In a dial vacuum gauge a curved tube moves as it is emptied. This part closes the tube's free end and passes the movement to a link. The datum is the centre of the tube's end.

- Tube opening: 11.2 x 1.5 mm when the part goes in, then closed round it in a die to 11.4 x 0.7 mm, round-ended, 3 mm deep, long side parallel to the dial's axis. The die also presses in two opposed dimples, 1.5 mm inside a tube of nominal length, which come within 0.2 mm of each other. A fixture pins the part by its rivet hole meanwhile.
- The joint must be vacuum-tight and hold itself while it is made.
- Link rivet: parallel to the dial's axis, 6 mm from the tube's mid-plane toward the gauge's centre and 3.2 mm beyond its end. Its 1.0 mm tail grips 0.6 mm; its shoulder seats 0.8 mm behind the datum.
- The tube's length scatters by 0.5 mm either way, and the rivet's place must not.
- Loads: 0.07 N from the link; 0.8 N of air pressure on the plug.
- Oil mist, -50 to +60 °C.
- Yearly need: 50,000.

The tube's opening stands edge-on to the dial, while the link swings parallel to it. One strip with a single 90 degree bend serves both, so I stamp and bend it from 0.6 mm brass. C260 bends without cracking and takes solder.

The flat spade is 11 mm wide and leaves 0.05 mm on each face of the 0.7 mm opening, a good gap for solder. It reaches 3.5 mm in, so the full 3 mm lap remains when it is drawn out by 0.5 mm to suit a short tube. A 1.1 mm hole takes the two dimples, and 0.4 mm chamfers lead the corners in. The hole has under 0.1 mm to spare round the dimples, so the die must be set from the pinned rivet hole, not from the tube's end, which may lie 0.5 mm off.

The arm grows from the rear part of the spade's outer end. In the flat strip it lies beside the spade, with a 0.8 mm slot between them that ends in a round, so the bend does not tear the spade. The inner bend radius is 0.5 mm. The arm ends in a 3.2 mm eye with a 1.1 mm hole for the rivet; at 0.07 N its strength is no concern.

The part in FreeCAD (millimetres):

```python
"""Tip piece. A flat spade that plugs the tube's pinched end, with an arm bent inward for the link."""

import math

import FreeCAD as App
import Part
from FreeCAD import Vector

PINCH_L = 3
DIMPLE_HOLE = 1.1
SPADE_W, SPADE_IN, SPADE_OUT, SPADE_LEAD = 11, 3.5, 0.8, 0.4
ARM_W, ARM_REACH, ARM_SLOT, ARM_BEND, ARM_ROOT = 3.2, 6, 0.8, 0.5, -2.6
LEVER_T, LEVER_LEVEL = 0.6, -1.4  # strip thickness, and the level of the arm's rear face
RIVET_HOLE = 1.1
ARM_EYE = Vector(-ARM_REACH, -SPADE_OUT - ARM_SLOT - ARM_W / 2, 0)

half, top, end = LEVER_T / 2, LEVER_LEVEL + LEVER_T, ARM_EYE.y - ARM_W / 2

# Spade, with the round end of the slot beside the arm
outline = Part.makePolygon([Vector(-half, y, z) for y, z in (
    (-SPADE_OUT - ARM_SLOT, ARM_ROOT),
    (end, ARM_ROOT),
    (end, -SPADE_W / 2),
    (SPADE_IN - SPADE_LEAD, -SPADE_W / 2),
    (SPADE_IN, -SPADE_W / 2 + SPADE_LEAD),
    (SPADE_IN, SPADE_W / 2 - SPADE_LEAD),
    (SPADE_IN - SPADE_LEAD, SPADE_W / 2),
    (-SPADE_OUT, SPADE_W / 2),
    (-SPADE_OUT, ARM_ROOT),
)])
slot = Part.Arc(
    Vector(-half, -SPADE_OUT, ARM_ROOT),
    Vector(-half, -SPADE_OUT - ARM_SLOT / 2, ARM_ROOT - ARM_SLOT / 2),
    Vector(-half, -SPADE_OUT - ARM_SLOT, ARM_ROOT),
).toShape()
spade = Part.Face(Part.Wire([outline, slot])).extrude(Vector(LEVER_T, 0, 0))
dimple = Part.makeCylinder(DIMPLE_HOLE / 2, LEVER_T + 2, Vector(-half - 1, PINCH_L / 2, 0), Vector(1, 0, 0))
spade = spade.cut(dimple)

# Arm, with both bend radii about one centre
bend_x, bend_z = -half - ARM_BEND, LEVER_LEVEL - ARM_BEND
outer = ARM_BEND + LEVER_T
diagonal = math.sqrt(0.5)
level = Part.makePolygon([
    Vector(bend_x, end, LEVER_LEVEL),
    Vector(-ARM_REACH, end, LEVER_LEVEL),
    Vector(-ARM_REACH, end, top),
    Vector(bend_x, end, top),
])
outer_bend = Part.Arc(
    Vector(bend_x, end, top),
    Vector(bend_x + outer * diagonal, end, bend_z + outer * diagonal),
    Vector(half, end, bend_z),
).toShape()
root = Part.makePolygon([
    Vector(half, end, bend_z),
    Vector(half, end, ARM_ROOT),
    Vector(-half, end, ARM_ROOT),
    Vector(-half, end, bend_z),
])
inner_bend = Part.Arc(
    Vector(-half, end, bend_z),
    Vector(bend_x + ARM_BEND * diagonal, end, bend_z + ARM_BEND * diagonal),
    Vector(bend_x, end, LEVER_LEVEL),
).toShape()
arm = Part.Face(Part.Wire([level, outer_bend, root, inner_bend])).extrude(Vector(0, ARM_W, 0))

# Round eye with the rivet hole
eye = Part.makeCylinder(ARM_W / 2, LEVER_T, ARM_EYE + Vector(0, 0, LEVER_LEVEL))
rivet = Part.makeCylinder(RIVET_HOLE / 2, LEVER_T + 2, ARM_EYE + Vector(0, 0, LEVER_LEVEL - 1))

tip = spade.fuse(arm).removeSplitter()
tip = tip.fuse(eye).removeSplitter()
tip = tip.cut(rivet)

result = tip
Part.show(result)
```
